A bought polyurethane tyre, 200 mm outside, 170 mm inside and 45 mm wide, needs a hub for an inspection robot's driven wheel. The tyre is bonded on. The hub slides onto a 25 mm axle between a collar and a circlip that stand 45 mm apart. An 8 mm wide key with round ends, 28 mm long, stands 3 mm out of the axle at the hub's mid-width. The wheel carries 540 N and drives with 28 N m, 80 N m at peak. It runs over wet, dusty concrete. We build 60 such wheels a year, and the whole robot has a mass limit.

A plain disc as wide as the tyre supports it over its full width and fits between collar and circlip without spacers. In steel it would weigh nearly 8 kg, so it is turned from 6061-T6.

The key decides whether aluminium will do. At 80 N m it pushes with 80 / 0.0125 = 6,400 N on a flank 3 mm high and 20 mm long between its round ends. That is 107 MPa, under half the alloy's yield. The keyway is broached right through.

A solid disc would weigh 2.7 kg. Six 40 mm holes on a 104 mm circle take out 0.9 kg and leave 12 mm between neighbours and about 13 mm under the tyre. The keyway points between two holes, where the metal is thickest.

The rim is 169.9 mm, which leaves 0.05 mm all round for adhesive. Its edges are bevelled to lead the tyre on. Anodising protects the hub from the wet.

The model, in FreeCAD:

```python
"""Wheel hub."""

import math

import FreeCAD as App
import Part
from FreeCAD import Vector

WHEEL_W = 45
HUB_D = 170
AXLE_D = 25


def polar(r, angle, z=0):
    return Vector(r * math.cos(math.radians(angle)), r * math.sin(math.radians(angle)), z)


def circle_of(d, count, z=0, first=0):
    return [polar(d / 2, first + 360 * k / count, z) for k in range(count)]


def turn(profile):
    """Revolves corners (diameter, z) about z."""
    points = [Vector(d / 2, 0, z) for d, z in profile]
    face = Part.Face(Part.makePolygon(points + points[:1]))
    return face.revolve(Vector(0, 0, 0), Vector(0, 0, 1), 360)


HUB_KEYWAY = (8.05, 15.8)
HUB = [(AXLE_D + 1, 0), (HUB_D - 2, 0), (HUB_D - 0.1, 1), (HUB_D - 0.1, WHEEL_W - 1), (HUB_D - 2, WHEEL_W), (AXLE_D + 1, WHEEL_W), (AXLE_D, WHEEL_W - 0.5), (AXLE_D, 0.5)]
HUB_HOLES = [Part.makeCylinder(40 / 2, WHEEL_W + 2, p) for p in circle_of(104, 6, -1, 30)]

part = turn(HUB)
keyway = Part.makeBox(HUB_KEYWAY[1], HUB_KEYWAY[0], WHEEL_W + 2, Vector(0, -HUB_KEYWAY[0] / 2, -1))
part = part.cut([keyway] + HUB_HOLES)

result = part
Part.show(result)
```
